The forearm of an outdoor robot arm is an open tray full of drives. It needs a lid that comes off for service and seals against a hose.

Datum is the elbow axis where it meets the tray's rim. The wrist axis is 370 mm along. The rim's outline is a 55 mm radius about each axis, with sides 50 mm from the centre line and 30 mm fillets where they meet. A 1.5 mm sealing cord lies in the rim, 2 mm in from the outside. Eight M3 threads in lugs stand outside the outline: at 72, 176 and 300 mm, 53.5 mm to each side, and on the centre line at -58.5 and 428.5 mm.

Two brakes, 46 mm across, at 92 and 222 mm stand 13 mm above the rim, their screw heads 14.7 mm. At both axes wires come out of a bush 3 mm above the rim and must bend over sideways. Keep it light. 50 a year.

Light and only 50 a year points to milling from 6061 plate, then paint. A moulded or pressed lid would need a tool for too few pieces.

The brakes set the depth. The inside is 15.5 mm deep, which clears their screw heads by 0.8 mm, and the floor is 2.5 mm thick. Over both joint axes a round boss, 62 mm across, stands 3 mm higher and is hollowed to match. The wires there have 15.5 mm above their bush to turn in.

The wall is 4 mm at the rim, so it covers the cord with metal on both sides. Outside, an 8 mm chamfer runs round the edge. The pocket steps inward near the floor, from 4 to 9 mm, so that about 2.5 mm stays behind the chamfer.

Eight lugs, 4 mm thick, carry the screws outside the seal, so no screw hole leads into the drives.

The model, in build123d:

```python
"""Forearm cover. The origin lies on the elbow axis and x runs to the wrist axis; the tray's rim is at z = -92, and the cover rises from it toward -z."""

import math
from dataclasses import dataclass, replace
from build123d import *

FOREARM = 370
ARM_WALL = 4
LUG_OUT = 3.5
FORE_R = 55
FORE_HALF = 50
FORE_SEAM = -92
FORE_FACE = -110
CLEARANCE = {2.9: 3.4, 3: 3.4, 4: 4.5, 4.8: 5.5, 5: 5.5, 6: 6.6, 8: 9}
HEAD_D = {2.9: 5.5, 3: 5.5, 4: 7, 4.8: 9, 5: 8.5, 6: 10, 8: 13}
FLIP = Rot(180, 0, 0)
SIDES = (1, -1)


def outline(points, corner=fillet):
    """A polygon; a third number rounds (or chamfers) that corner."""
    if sum(a[0] * b[1] - a[1] * b[0] for a, b in zip(points, [*points[1:], points[0]])) < 0:
        points = points[::-1]
    stops, edges = [], []
    for before, p, after in zip([points[-1], *points], points, [*points[1:], points[0]]):
        at = Vector(p[:2])
        if len(p) == 2:
            stops.append((at, at))
            continue
        back, on = (Vector(before[:2]) - at).normalized(), (Vector(after[:2]) - at).normalized()
        half = math.radians(back.get_angle(on)) / 2
        leg = p[2] / math.tan(half) if corner is fillet else p[2]
        stops.append((at + back * leg, at + on * leg))
        crown = at + (back + on).normalized() * (p[2] / math.sin(half) - p[2])
        edges.append(Edge.make_three_point_arc(stops[-1][0], crown, stops[-1][1]) if corner is fillet else Edge.make_line(*stops[-1]))
    edges += [Edge.make_line(a[1], b[0]) for a, b in zip(stops, [*stops[1:], stops[0]]) if (a[1] - b[0]).length > 1e-6]
    return Sketch([Face(Wire(edges))])


def rect(x0, x1, y0, y1, r=0):
    with BuildSketch() as sketch:
        with Locations(((x0 + x1) / 2, (y0 + y1) / 2)):
            RectangleRounded(abs(x1 - x0), abs(y1 - y0), r) if r else Rectangle(abs(x1 - x0), abs(y1 - y0))
    return sketch.sketch


def disc(d, *centres):
    with BuildSketch() as sketch:
        with Locations(*(centres or [(0, 0)])):
            Circle(d / 2)
    return sketch.sketch


def blend(sketch, r):
    """Rounds every sharp corner of a one-piece sketch."""
    face = sketch.face()

    def sharp(vertex):
        ways = [e.tangent_at(t) for e in face.edges() for t in (0, 1) if (e.position_at(t) - Vector(vertex)).length < 1e-4]
        return abs(ways[0].dot(ways[1])) < 0.999

    corners = [v for v in face.vertices() if sharp(v)]
    return Sketch([face.fillet_2d(r, corners) if corners else face])


def inset(sketch, by):
    return Sketch([Face(sketch.face().outer_wire().offset_2d(-by))])


def prisms(sketches, z0, z1, plane=Plane.XY):
    """The solids that one sketch, or a list of them, sweeps from z0 to z1 above a plane."""
    plane = Plane(plane) if isinstance(plane, Location) else plane
    faces = [f for s in (sketches if isinstance(sketches, list) else [sketches]) for f in s.faces()]
    return [Solid.extrude(plane.offset(z0) * f, plane.z_dir * (z1 - z0)) for f in faces]


def pad(sketches, z0, z1, plane=Plane.XY):
    add(prisms(sketches, z0, z1, plane))


def pocket(sketches, z0, z1, plane=Plane.XY):
    add(prisms(sketches, z0, z1, plane), mode=Mode.SUBTRACT)


def rim_at(part, z):
    """The outer edges of the largest flat face at that height."""
    return max((f for f in part.faces().filter_by(Plane.XY) if abs(f.center().Z - z) < 1e-4), key=lambda f: f.area).outer_wire().edges()


@dataclass
class Screws:
    """Like screws. Each seat lies under a head with z out of it; grip is the thickness that they clamp."""
    size: float
    length: float
    grip: float
    seats: list
    kind: str = "ISO4762"

    def at(self, *places):
        return replace(self, seats=[place * seat for place in places for seat in self.seats])

    def seen_from(self, place):
        return self.at(place.inverse())


def seats(points, z, place=Location(), down=False):
    return [place * Pos(x, y, z) * (FLIP if down else Location()) for x, y in points]


def drill(places, d, z0, z1):
    with Locations(*[place * Pos(0, 0, (z0 + z1) / 2) for place in places]):
        Cylinder(d / 2, abs(z1 - z0), mode=Mode.SUBTRACT)


def clear(screws, sink=0):
    """Clearance holes, with their countersinks, or with counterbores so deep."""
    drill(screws.seats, CLEARANCE[screws.size], -screws.grip, 0)
    if sink:
        drill(screws.seats, HEAD_D[screws.size] + 0.7, 0, sink)
    if screws.kind == "ISO10642":
        with Locations(*screws.seats):
            Cone(screws.size / 2, 1.12 * screws.size, 0.62 * screws.size, align=(Align.CENTER, Align.CENTER, Align.MAX), mode=Mode.SUBTRACT)


def lugs_along(xs, half):
    return [(x, s * (half + LUG_OUT)) for x in xs for s in SIDES]


FORE_LUGS = [*lugs_along((72, 176, 300), FORE_HALF), (-FORE_R - LUG_OUT, 0), (FOREARM + FORE_R + LUG_OUT, 0)]
FORE_SCREWS = Screws(3, 10, 4, seats(FORE_LUGS, FORE_SEAM - 4, down=True))


def fore_outline():
    return blend(disc(2 * FORE_R, (0, 0), (FOREARM, 0)) + rect(0, FOREARM, -FORE_HALF, FORE_HALF), 30)


def half_shell(part, shape, lugs, seam, back, edge, lug_height, band=None):
    """The outside of a shell or cover: chamfered back, and screw lugs along the seam. A raised band joins them only if one is given; this cover has none."""
    pad(shape, seam, back)
    if edge:
        chamfer(rim_at(part, back), edge)
    pad(blend((band or shape) + disc(9, *lugs), 2.2), seam, seam + math.copysign(lug_height, back - seam))


def slanted_ribs(x, half, count, z, height=3):
    """A band of ribs across a cover at 60 degrees, starting at x."""
    run = half / math.tan(math.radians(60))
    pad([outline([(a + run, -half), (a + run + 5, -half), (a - run + 5, half), (a - run, half)]) for a in (x + 10.5 * k for k in range(count))], z, z + height)


with BuildPart() as part:
    half_shell(part, fore_outline(), FORE_LUGS, FORE_SEAM, FORE_FACE, 8, 4)
    pad(disc(62, (0, 0), (FOREARM, 0)), FORE_FACE - 3, FORE_FACE)
    slanted_ribs(270, 38, 4, FORE_FACE, -3)
    pocket(inset(fore_outline(), ARM_WALL), FORE_SEAM, FORE_SEAM - 10)
    pocket(inset(fore_outline(), 9), FORE_SEAM, FORE_FACE + 2.5)
    pocket(disc(56, (0, 0), (FOREARM, 0)), FORE_SEAM, FORE_FACE - 0.5)
    clear(FORE_SCREWS)

result = part.part
```
